Plain bearings are wanted for three places in a hand-driven switch mechanism, all served by one part: each sits in a 25 mm hole in a 4.76 mm steel plate and carries a steel shaft, 19.92 mm across at two places and 19.88 mm at the third, that turns by at most 134°, a few times a year. On one shaft, a welded lever's face lies 18.2 mm from the plate, with a weld bead of up to 4 mm round the shaft; at the third place a flag turns 18.05 mm from the plate, and in both cases the bearing should limit end play. The link's pull and the overhung handle together load the worst bearing with an estimated 3 kN; it can't be greased in service, stands in outdoor-cabinet air, and 3,600 are needed a year.

The plate alone is too thin to guide a shaft, and steel on steel could seize after years at rest. So the bearing is a bronze bush with a long collar: the seat fills the plate, and the collar carries the bore on.

The collar is 32 mm across and 17.9 mm long. That leaves 0.3 mm to the lever and 0.15 mm to the flag, so the bush also sets the end play and no spacers are needed.

Its mouth is opened to 28 mm for the lever's weld bead, then tapers back to the 20 mm bore. About 16 mm of full bore remains, and the pressure is 3,000 / (20 × 16) = 9 MPa, modest for phosphor bronze at such slow, rare turns.

The seat is 25.04 mm, a press fit, with a lead at its end. Pressing it in closes the 20 mm bore there by about 0.035 mm, which still leaves some 0.045 mm of play on the thicker shaft. All surfaces are round, so the bush is turned from bar; seat and bore are cut in one chucking and run true to each other.

The model, in CadQuery:

```python
"""Drive bush. Its mouth is relieved for the weld of the hub lever."""

import cadquery as cq

PLATE = 4.76
BAR = 6.35
DRIVE_SHAFT_D = 20
DRIVE_BUSH_D = 25
THRUST_D = 32
BEAD_ROOM = 4
MECH_HALF = 37.5  # between the plates
EYE_T = 12
SIDE_PLAY = 0.3
CHEEK_X = EYE_T / 2 + SIDE_PLAY + BAR / 2
LEVER_X = CHEEK_X + SIDE_PLAY + BAR
DRIVE_BUSH_L = MECH_HALF - LEVER_X - BAR / 2 - SIDE_PLAY

bore, seat, collar, length = DRIVE_SHAFT_D / 2, DRIVE_BUSH_D / 2 + 0.02, THRUST_D / 2, DRIVE_BUSH_L
relief = [(bore + BEAD_ROOM, length), (bore + BEAD_ROOM, length - 2), (bore, length - 2 - BEAD_ROOM)]
bush = (
    cq.Workplane("XZ")
    .polyline([
        (bore, 0.4 - PLATE),
        (bore + 0.4, -PLATE),
        (seat - 0.4, -PLATE),
        (seat, 1 - PLATE),
        (seat, 0),
        (collar, 0),
        (collar, length - 0.5),
        (collar - 0.5, length),
        *relief,
    ])
    .close()
    .revolve(360, (0, 0, 0), (0, 1, 0))
)

result = bush
```
